Inside a furnace base, one removable frame holds about 2 kg of power gear facing the rear service opening; x runs from mid-length, y rearward from the tube axis and z up from the bench. It stands on a floor at z 13 with M4 nuts at y 38 and x 20, 195, 280 and 365, within x 0 to 400 and below z 210, and carries a rail on M4 screws at x 214 and 364, z 108, and a 140 × 130 mm heat sink centred at x 102, z 108, with M4 threads 120 mm apart across and 110 mm up. An M6 stud for the frame's protective earth is welded to its rear face at x 208, z 36. Two relays covering 105 × 58 mm must touch the sink from the rear, air slots in the floor at x 40 to 164, y −17 to 23 stay open, a screwdriver pushes forward with 50 N some 130 mm above the floor, and 60 are made a year.

The push of 50 N at 130 mm gives 6.5 N·m, which a plain upright plate would take in the fold at its foot. I fold a 35 mm flange along each side as well. Both flanges stand on the floor and brace the plate.

The material is 1.52 mm galvanised sheet, laser-cut and folded, and it needs no paint. The zinc is ground off where the earth stud is welded on. The plate is 385 mm wide and 180 mm high. Its foot is also 35 mm deep and ends at y 25, just behind the air slots. The lower corners are relieved so that the foot folds up between the sides.

A window of 112 × 70 mm lets the relays sit on the heat sink itself, with no steel in the heat path. The sink's screws pass through 4.5 mm holes. The rail's two holes are 5.4 mm for clinch nuts, because the sheet is too thin to hold an M4 thread.

CAD program (OpenSCAD, mm):

```openscad
// Chassis. An upright plate on a screwed foot; its two side flanges stand on the floor and take the screwdriver's push.

$fn = 96;
eps = 0.01;

LENGTH = 940;  // of the furnace base; here it only makes the cut along the fold long enough
BASE_T = 1.52;  // also the inside radius of its bends
FOOT_H = 10;
FLOOR_Z = FOOT_H + 2 * BASE_T;

// it leaves the rear service opening free at negative x
CHASSIS_X0 = 5;
CHASSIS_X1 = 390;
CHASSIS_Y = 60;
CHASSIS_H = 180;

CHASSIS_T = 1.52;
CHASSIS_FOOT = 35;
CHASSIS_SIDE = 35;
CHASSIS_WINDOW = [112, 70, 3];  // width, height, corner radius
CHASSIS_SCREWS = [for (x = [20, 195, 280, 365]) [x, 38]];
GEAR_Z = 108;  // middle line of rail and relays
RAIL_X = 289;
RAIL_SCREWS = [-75, 75];
SINK_X = 102;
SINK_SCREWS = [for (u = [-60, 60], v = [-55, 55]) [u, v]];
CLEAR_M4 = 4.5;
CLINCH_M4 = 5.4;  // hole

relief = 3 * CHASSIS_T;

// Rectangle from the origin, rounded at the origin only.
module one_round(a, b, r) {
    translate([r, 0]) square([a - r, b]);
    translate([0, r]) square([a, b - r]);
    translate([r, r]) circle(r);
}

// Section of a sheet with its outer corner at the origin and legs a along x and b along y,
// bent at an inside radius of one thickness.
module folded(a, b, t) {
    difference() {
        one_round(a, b, 2 * t);
        translate([t, t]) one_round(a, b, t);
    }
}

module plan() {
    half = (CHASSIS_X1 - CHASSIS_X0) / 2 + 1;  // the halves overlap in the middle
    translate([CHASSIS_X0, CHASSIS_Y])
        mirror([0, 1]) folded(half, CHASSIS_SIDE, CHASSIS_T);
    translate([CHASSIS_X1, CHASSIS_Y])
        rotate(180) folded(half, CHASSIS_SIDE, CHASSIS_T);
}

module foot() {
    translate([CHASSIS_Y, FLOOR_Z])
        mirror([1, 0]) folded(CHASSIS_FOOT, 2 * relief, CHASSIS_T);
}

module plate_openings() {
    translate([SINK_X, GEAR_Z]) {
        // the relays sit on the heat sink itself
        offset(r = CHASSIS_WINDOW[2])
            square([CHASSIS_WINDOW[0] - 2 * CHASSIS_WINDOW[2],
                    CHASSIS_WINDOW[1] - 2 * CHASSIS_WINDOW[2]], center = true);
        for (p = SINK_SCREWS)
            translate(p) circle(d = CLEAR_M4);
    }
    for (u = RAIL_SCREWS)
        translate([RAIL_X + u, GEAR_Z]) circle(d = CLINCH_M4);
}

difference() {
    union() {
        difference() {
            translate([0, 0, FLOOR_Z])
                linear_extrude(CHASSIS_H) plan();
            translate([0, CHASSIS_Y, FLOOR_Z])
                cube([LENGTH, 2 * relief, 2 * relief], center = true);
        }
        translate([CHASSIS_X0 + relief, 0, 0])
            rotate([90, 0, 90])
                linear_extrude(CHASSIS_X1 - CHASSIS_X0 - 2 * relief) foot();
    }
    translate([0, CHASSIS_Y + eps, 0])
        rotate([90, 0, 0])
            linear_extrude(CHASSIS_T + 2 * eps) plate_openings();
    for (p = CHASSIS_SCREWS)
        translate([p[0], p[1], FLOOR_Z - eps])
            cylinder(d = CLEAR_M4, h = CHASSIS_T + 2 * eps);
}
```
